Dust must not fall out of a robot cleaner's bin when the fan stops or the bin is carried. This part shuts the inlet, and the air alone has to open it.

- Inlet: 74.6 × 16.6 mm with rounded corners, in the bin's upright front wall.
- Fixing points: three 3 mm holes, 30 mm apart, in a row 18 mm above the inlet's centre. The wall there is 1.0 mm thick, with 5 mm recesses 1.0 mm deep on the outside. Nothing may stand proud of the outside, where a seal is pressed on round the inlet.
- Free room inside the bin for a swing of 60°.
- The fan makes 5,000 Pa; the part may take 150 Pa of it.
- Fine dust, hair, grit; rinsed with water.
- Fitted by hand from inside, without tools; 60,000 a year.

A hinged door would have a pin for hair to wind round, so the flap is its own hinge: a 1 mm sheet of silicone that bends. Silicone stays soft and recovers its shape, and dust rinses off it.

The sheet is 80 mm wide and hangs 29.5 mm below the holes. That overlaps the inlet by 2.7 mm at each side and 3.2 mm below, enough to lie against the wall. On an upright wall its weight hardly presses it: its stiffness brings it back flat, and dust that leans on it from inside pushes it shut. I estimate that about 90 Pa lifts it; this is still to be tested.

Three studs are moulded on. Their 4.2 mm heads are pushed through the 3 mm holes and spread behind the 1.0 mm wall; at 0.9 mm high they stay 0.1 mm inside the recesses. The heads are soft enough to be stripped out of the mould, so they need no slides.

Along the studs a band 6 mm high is thickened to 1.8 mm. It keeps the top edge straight between studs and sets the bend just below them.

CAD program (CadQuery, mm):

```python
"""Inlet flap. z = 0 on the inside of the bin's front wall, +z into the bin, y up; the origin is at the middle stud, 18 above the inlet's centre.
The air lifts it with about 90 Pa, by estimate; it springs back and keeps the dust in."""

import math
import cadquery as cq

STUDS, STUD_D, INLET_FLAP = [(x, 54) for x in (-30, 0, 30)], 3, (80, 29.5, 1)  # the inlet's flap hangs on three studs

(wide, long, thick), studs = INLET_FLAP, [(x, 0) for x, _ in STUDS]

flap = (
    cq.Workplane("XY")
    .center(0, (3.5 - long) / 2)
    .rect(wide, long + 3.5)
    .extrude(thick)
    .edges("|Z")
    .fillet(2)
)

rib = (
    cq.Workplane("XY", origin=(0, 0, thick))
    .rect(wide - 4, 6)
    .extrude(0.8)
    .edges("|Z")
    .fillet(1)
)
flap = flap.union(rib)

# a stud with its tapered head
head_r = (STUD_D + 1.2) / 2
tip_r = head_r - 0.9 * math.tan(math.radians(35))
stud = (
    cq.Workplane("XZ")
    .polyline([(0, 0), (STUD_D / 2, 0), (STUD_D / 2, -1), (head_r, -1), (tip_r, -1.9), (0, -1.9)])
    .close()
    .revolve(360, (0, 0, 0), (0, 1, 0))
)
for x, y in studs:
    flap = flap.union(stud.translate((x, y, 0)))

result = flap
```
